Heights are below the underside of the caster's top plate; radii are from the swivel axis.
- Job: carries the lower ball row of a swivel and hangs from the top plate. The fork's crown turns between this row and another above it.
- Plate: flat seat at height 0, with a 14 mm hole for the rivet that clamps the cup. The rivet's tail spreads to 17 mm across, under the cup's top.
- Balls: 32 of 3 mm, centres at radius 16 mm, 5.74 mm down. Seat to track sets the swivel's play, about 0.1 mm in all.
- Crown: a 24 mm hole, its edge from 2.2 to 4.5 mm down, which the cup must pass through without touching; outside the balls, a wall of 17.5 mm radius.
- Load: at least 520 N downward on one side of the row.
- Greased, but splashed daily. 200,000 a year.

The cup has to reach up through a 24 mm hole and still carry balls at 16 mm radius, so it is a dish with a raised neck. I press it from 2 mm stainless 304: blanked, drawn in two stages, coined, then trimmed and pierced.

The neck's flat top bears on the plate, so the rivet's force passes from sheet to sheet and not through the balls. Inside, the neck is about 18 mm wide, enough for the 17 mm tail. Outside, it passes the edge of the crown's hole with about 0.5 mm to spare, then flares out into the track.

The track's radius is 1.525 mm, 0.025 mm more than the ball's. Seat and track are coined in one stroke on the same face, so thickness scatter in the sheet doesn't reach the play. The rim is trimmed at 34 mm across, which leaves 0.5 mm to the crown's wall.

CAD program (CadQuery, mm):

```python
"""Race cup, drawn in its place in the caster: z is the height above the ground, and the top plate's underside, the brief's height 0, is at z = 95.5."""

from math import asin, atan2, cos, dist, sin
import cadquery as cq

HEIGHT = 100
LOWER_BALL = 3
LOWER_ROW = (16, 89.76)
BALL_PLAY = 0.025  # to each track, which is greased
LOWER_TRACK = LOWER_BALL / 2 + BALL_PLAY
PLATE_T = 2
SEAT_Z = 97.5
DECK_Z = 87.5
CUP_T, CUP_D, NECK_R, NECK_BEND = 2, 34, 8.2, 2.8
CUP_FLARE, CUP_RUN_OUT = (13.6, 92.2, 2.5), 97
CUP_TOP = SEAT_Z - PLATE_T
CUP_FORM = [
    (0, CUP_TOP, 0),
    (NECK_R, CUP_TOP - NECK_BEND, -NECK_BEND),
    CUP_FLARE,
    (*LOWER_ROW, LOWER_TRACK),
    (CUP_D, CUP_RUN_OUT, 0),
]
RIVET_HOLE = 14


def contour(bends, depth=0):
    """A form's bends joined by their tangents, `depth` under its upper face."""
    lines = []
    for (r0, z0, a), (r1, z1, b) in zip(bends, bends[1:]):
        slope = atan2(z1 - z0, r1 - r0) - asin((b - a) / dist((r0, z0), (r1, z1)))
        dr, dz = sin(slope), -cos(slope)
        lines.append((
            (r0 + dr * (a + depth), z0 + dz * (a + depth)),
            (r1 + dr * (b + depth), z1 + dz * (b + depth)),
        ))
    (start, end), *others = lines
    face = cq.Workplane("XZ").moveTo(*start).lineTo(*end)
    for start, end in others:
        face = face.tangentArcPoint(start, relative=False).lineTo(*end)
    return face, end


def under(bends, depth=0, floor=DECK_Z - 6):
    """All that lies under a contour, turned about the swivel axis."""
    face, outer = contour(bends, depth)
    return (
        face.lineTo(outer[0], floor)
        .lineTo(0, floor)
        .close()
        .revolve(360, (0, 0), (0, 1))
    )


blank = cq.Workplane("XY").circle(CUP_D / 2).circle(RIVET_HOLE / 2).extrude(HEIGHT)
cup = under(CUP_FORM).cut(under(CUP_FORM, CUP_T)).intersect(blank)

result = cup
```
